Behind a running robot's shoulder joint, a drive's plugs and a cable loop lie open; enclose them. Zero is where the joint's fore-and-aft roll axis crosses the arm's axis. The carrier that holds the drive is up to 96 mm across and ends 31 mm behind, with M3 threads 44 mm to each side. Cables reach 55 mm behind. The cover turns with the carrier, from -19 to 178 degrees, inside fixed covers that leave a 52 mm radius; in front, a fixed plate begins at 34 mm, and the edge of the cover round it at 33 mm. The carrier's neck, 42 mm wide, leaves downward to the arm. Knocks in a fall and rain are to be expected, and a hundred go out each year.

Only a round body can turn inside a round opening with a small gap, so this is a drum: 102 mm across, 1 mm clear of the fixed covers. The 2.6 mm wall leaves 0.4 mm round the carrier. It starts 2 mm behind the fixed plate, 1 mm behind the edge of the cover round it, and closes 60 mm behind the axis, so the cables have a little over 2 mm to the end wall. A 19 mm round on the rear edge lets it slide off in a fall.

I print it in ASA, as no mould pays at this number. Two posts run from the end wall to the carrier's rear face. The screws sink down them and clamp 3 mm of plastic, so short M3 screws do and their heads stay inside the drum's shape. A slot 61 mm wide in the underside lets the drum slide on from behind past the arm's neck.

The model, in OpenSCAD:

```openscad
// Shoulder drum.

$fn = 180;
eps = 0.01;

CLEAR = 3.4;        // M3
COUNTERBORE = 6.2;
BOLT_CIRCLE = 88;

EAR_X = 34;
CAP_R = 51;
CAP_X = -60;
CAP_WALL = 2.6;
CAP_ROUND = 19;
RING_REAR = -31;
GRIP = 3;           // under the screw heads
SUNK = 30;

// Extrudes a sketch drawn in (y, z) along x from a to b.
module slab_x(a, b) {
    translate([a, 0, 0])
        rotate([90, 0, 90])
            linear_extrude(b - a)
                children();
}

module plate(u0, u1, v0, v1, r) {
    translate([u0 + r, v0 + r])
        offset(r = r)
            square([u1 - u0 - 2 * r, v1 - v0 - 2 * r]);
}

module slot(a, b, width) {
    hull()
        for (c = [a, b])
            translate(c) circle(d = width);
}

// A solid drum along x, its edge at x0 rounded.
module drum(r, x0, x1, round_r) {
    rotate([0, 90, 0])
        rotate_extrude()
            hull() {
                translate([0, x0]) square([r - round_r, x1 - x0]);
                translate([0, x0 + round_r]) square([r, x1 - x0 - round_r]);
                translate([r - round_r, x0 + round_r]) circle(round_r);
            }
}

module outside() {
    drum(CAP_R, CAP_X, EAR_X - 2, CAP_ROUND);
}

module shell() {
    difference() {
        outside();
        drum(CAP_R - CAP_WALL, CAP_X + CAP_WALL, EAR_X - 2 + eps, CAP_ROUND - CAP_WALL);
    }
}

module screw_posts() {
    intersection() {
        for (s = [-1, 1])
            slab_x(CAP_X, RING_REAR) slot([s * 43, 0], [s * 45, 0], 10);
        translate([1, 0, 0]) outside();
    }
}

// Clearance holes under the heads' seats, and counterbores above them.
module screw_holes() {
    seat = RING_REAR - GRIP;
    for (s = [-1, 1]) {
        slab_x(seat - eps, RING_REAR + eps)
            translate([s * BOLT_CIRCLE / 2, 0]) circle(d = CLEAR);
        slab_x(seat - SUNK, seat)
            translate([s * BOLT_CIRCLE / 2, 0]) circle(d = COUNTERBORE);
    }
}

difference() {
    union() {
        shell();
        screw_posts();
    }
    translate([0, 0, -60])
        linear_extrude(30)
            plate(RING_REAR - 0.5, 60, -30.5, 30.5, 8);
    screw_holes();
}
```
